- Backbone of a miniature airboat, to look like an arched toothbrush. One a year.
- Datum: the base below the motor frame; distances are ahead of it and up.
- Bow float: hangs below the front end by its conical cap, 21.4 mm across at the end, widening 8° a side, 25 mm long. The cap's end is 181.5 ahead and 52.7 up, its axis pointing forwards and 25° down. A stopper's head, 20 mm across and 1.6 mm thick, covers that end.
- Crosspiece: lies on top at 10 ahead, 63.2 up, on a plane falling 13.5° aft. It must not twist.
- Mast: 2 mm wire, looped over the spine 24.5 ahead. Its two legs, 13.7 mm apart, need support from below at 9 ahead, with their centres 61.5 up.
- Thumb grip: oval, 60 × 11 mm, flat underneath, let into the top, centred 123 ahead.
- Worst load: bow float pushed under, 1.2 N upwards at 231 ahead.
- Outdoors, wet.

One piece with this many odd seats is sintered in PA12, lying on its side, with no tooling.

The body is 205 mm long and up to 15 mm wide, thinning to a 6 × 5.2 mm neck. There the load gives 1.2 N × 189 mm = 227 N·mm on about 18 mm³, or 13 MPa. Across the tuft holes beside the crossing it is about 16 MPa, against about 45 MPa for the material.

The float's cap beds in a conical saddle, so a tie can pull it tight without rocking. At the crossing a flat carries a 5 × 6 mm tenon, 3 mm high, which stops the crosspiece from turning.

The mast's legs stand wider than the head, so an 18 × 4 mm ledge reaches out under them, with grooves for 2.1 mm. A shallow groove over the neck keeps the loop in place.

The grip's recess has 0.25 mm of room all round, since sintered faces are rough. Fifteen blind tuft holes under the head finish the toothbrush; 2.6 mm of solid stays above them.

The model, in CadQuery:

```python
"""Spine brush. The origin is the datum; x runs aft, so places ahead of it are negative, y runs to starboard and z up."""

import math
import cadquery as cq

BRUSH_FULLNESS = 2.5  # 2 is an ellipse
SPINE_ROWS = [  # along x, tail to head
    (-211, 0, 60, 1.6, 1.4), (-210, 0, 60.2, 6, 5), (-207, 0, 60.9, 9.5, 7.8), (-200, 0, 62.4, 12, 9.8),
    (-184, 0, 65.5, 14, 11.2), (-162, 0, 68.9, 15, 11.4), (-136, 0, 71.6, 14, 10), (-110, 0, 72.8, 13, 8.4),
    (-85, 0, 73, 10, 7.5), (-60, 0, 71.8, 6.5, 6.6), (-42, 0, 68.9, 6, 5.2), (-32, 0, 66.5, 8.5, 5),
    (-20, 0, 63.6, 11, 5), (-10, 0, 61.2, 10, 5), (-7, 0, 60.5, 6.5, 4), (-6, 0, 60.3, 1.8, 1.4)]
HEAD_SLOPE = 13.5
CROSSING = cq.Plane(origin=(-10, 0, 63.2),
                    xDir=(math.cos(math.radians(HEAD_SLOPE)), 0, -math.sin(math.radians(HEAD_SLOPE))),
                    normal=(math.sin(math.radians(HEAD_SLOPE)), 0, math.cos(math.radians(HEAD_SLOPE))))
CROSSING_FLAT, FLAT_DEPTH = (16, 11), 3  # the flat under the crosspiece
TENON = (5, 6)
TENON_HIGH = 3
TENON_AT = -0.6
MAST_SEAT_D = 2.1  # grooves over the spine's neck and in the ledge locate the mast's foot
MAST_LEDGE, MAST_LEDGE_AT = (18, 4), (-9, 0, 61.1)  # across the spine's head: it carries the mast's legs, and the crosspiece shuts them in
MAST_LEDGE_THICK, MAST_LEDGE_EDGE = 2.1, 0.6
TUFT_D, TUFT_DEPTH, TUFT_PITCH, TUFT_ROWS, TUFT_COLUMNS = 1.5, 2.6, 2.6, 5, 3  # empty tuft holes under the head
GRIP_FROM = -153
GRIP_TO = -93
GRIP_WIDTH = 11
GRIP_FLOOR = 73.5
RIB_TOP = 78
PRINT_GAP, POWDER_GAP = 0.1, 0.25  # to each side, at resin and at sintered faces
LEAD_IN_CHAMFER = 0.3
CAP_TAPER = 8
CAP_END_R = 10.7
BOW_CAP_LENGTH = 25
STOPPER_HEAD = 1.6
BULB_TIP_Z = 107
BULB_TIP_R = 7.5
BOW_DROOP, BOW_CAP_X = 25, -181.5
MAST_LEG = [  # from the bight over the spine's neck to the side of the frame's body; y is to either side
    (-24.5, 7.3, 67.6, 3.6), (-14.6, 6.8, 61.6, 6), (-3.7, 6.9, 61.5, 5), (-2.2, 8.2, 81.5, 30),
    (-3.2, 10.8, 93.4, 10), (3.6, 20.5, 105.4, 5), (-6.1, 24.4, 121.3, 15)]


def sin(degrees):
    return math.sin(math.radians(degrees))


def cos(degrees):
    return math.cos(math.radians(degrees))


def tan(degrees):
    return math.tan(math.radians(degrees))


BOW = cq.Plane(origin=(BOW_CAP_X, 0, BULB_TIP_R + BULB_TIP_Z * sin(BOW_DROOP)), xDir=(0, -1, 0),
               normal=(-cos(BOW_DROOP), 0, -sin(BOW_DROOP)))


def evenly(rows, count):
    """Rows at even steps, on curves that pass through the given rows and never overshoot them."""
    steps = [math.dist(a, b) for a, b in zip(rows, rows[1:])]
    rates = [[(v - u) / h for u, v in zip(a, b)] for a, b, h in zip(rows, rows[1:], steps)]
    slopes = [rates[0], *([2 * p * q / (p + q) if p * q > 0 else 0 for p, q in zip(a, b)] for a, b in zip(rates, rates[1:])), rates[-1]]
    out = []
    for i in range(count):
        s, k = i * sum(steps) / (count - 1), 0
        while k < len(steps) - 1 and s > steps[k]:
            s, k = s - steps[k], k + 1
        t, h = s / steps[k], steps[k]
        out.append([(1 + 2 * t) * (1 - t) ** 2 * a + t * (1 - t) ** 2 * h * p + t * t * (3 - 2 * t) * b + t * t * (t - 1) * h * q
                    for a, b, p, q in zip(rows[k], rows[k + 1], slopes[k], slopes[k + 1])])
    return out


def oval(origin, half_width, half_depth, fullness=2, count=16):
    """A smooth section across the x axis."""
    points = []
    for k in range(count):
        c, s = cos(360 * k / count - 90), sin(360 * k / count - 90)
        r = (abs(c) ** fullness + abs(s) ** fullness) ** (-1 / fullness)
        points.append((half_width * r * c, half_depth * r * s))
    section = cq.Workplane("YZ", origin=origin).spline(
        points, periodic=True, parameters=list(range(count + 1)), makeWire=True)
    return section.val()


def bends(corners):
    """For each corner (x, y, z, radius) of a run of wire: where its bend starts, its middle and where it ends."""
    points, out = [cq.Vector(*c[:3]) for c in corners], []
    for before, here, after, corner in zip(points, points[1:], points[2:], corners[1:]):
        inward, outward = (here - before).normalized(), (after - here).normalized()
        angle, radius = inward.getAngle(outward), corner[3]
        reach = radius * math.tan(angle / 2)
        middle = here + (outward - inward).normalized() * (radius * (1 / math.cos(angle / 2) - 1))
        out.append((here - inward * reach, middle, here + outward * reach))
    return out


def run(corners):
    """Straights and arcs through the corners."""
    edges, last = [], cq.Vector(*corners[0][:3])
    for start, middle, end in bends(corners):
        edges.append(cq.Edge.makeLine(last, start))
        edges.append(cq.Edge.makeThreePointArc(start, middle, end))
        last = end
    edges.append(cq.Edge.makeLine(last, cq.Vector(*corners[-1][:3])))
    return cq.Wire.assembleEdges(edges)


def bent_wire(corners, diameter):
    path = run(corners)
    start = cq.Plane(origin=path.startPoint(), normal=path.tangentAt(0))
    return cq.Workplane(start).circle(diameter / 2).sweep(path, transition="transformed")


def spine_skin():
    sections = [oval((x, y, z), w / 2, d / 2, BRUSH_FULLNESS) for x, y, z, w, d in evenly(SPINE_ROWS, 56)]
    return cq.Workplane(obj=cq.Solid.makeLoft(sections))


def cap_saddle(place, length):
    """The room that a cap takes in the brush above it."""
    start = -STOPPER_HEAD - PRINT_GAP
    end = length + 1
    return cq.Workplane(obj=cq.Solid.makeCone(
        CAP_END_R + start * tan(CAP_TAPER), CAP_END_R + end * tan(CAP_TAPER), end - start,
        pnt=place.toWorldCoords((0, 0, start)), dir=place.zDir))


def grip_room(gap):
    return (
        cq.Workplane("XY", origin=((GRIP_FROM + GRIP_TO) / 2, 0, GRIP_FLOOR))
        .ellipse((GRIP_TO - GRIP_FROM) / 2 + gap, GRIP_WIDTH / 2 + gap)
        .extrude(RIB_TOP + 1 - GRIP_FLOOR)
    )


def tenon():
    """The tenon at the crossing."""
    return (
        cq.Workplane(CROSSING)
        .workplane(offset=-TENON_HIGH / 2)
        .center(TENON_AT, 0)
        .rect(*TENON)
        .extrude(1.5 * TENON_HIGH)
        .faces(">Z").edges()
        .chamfer(2 * LEAD_IN_CHAMFER)
    )


def mast_seat():
    foot = MAST_LEG[:4]
    return bent_wire([(x, -y, z, r) for x, y, z, r in foot[::-1]] + foot, MAST_SEAT_D)


def mast_ledge():
    return (
        cq.Workplane("XY", origin=MAST_LEDGE_AT)
        .slot2D(*MAST_LEDGE, angle=90)
        .extrude(-MAST_LEDGE_THICK)
        .faces("<Z").edges()
        .fillet(MAST_LEDGE_EDGE)
    )


skin, recess, saddle = spine_skin(), grip_room(POWDER_GAP), cap_saddle(BOW, BOW_CAP_LENGTH)
seat, key, ledge = mast_seat(), tenon(), mast_ledge()
flat = cq.Workplane(CROSSING).rect(CROSSING_FLAT[0], 2 * CROSSING_FLAT[1]).extrude(FLAT_DEPTH)
tufts = (
    cq.Workplane(CROSSING)
    .workplane(offset=-TUFT_DEPTH)
    .center(-TUFT_PITCH * TUFT_ROWS / 2, 0)
    .rarray(TUFT_PITCH, TUFT_PITCH, TUFT_ROWS, TUFT_COLUMNS)
    .circle(TUFT_D / 2)
    .extrude(-2 * TUFT_DEPTH)
)

result = (
    skin
    .union(ledge)
    .cut(recess)
    .cut(saddle)
    .cut(seat)
    .cut(flat)
    .union(key)
    .cut(tufts)
)
```
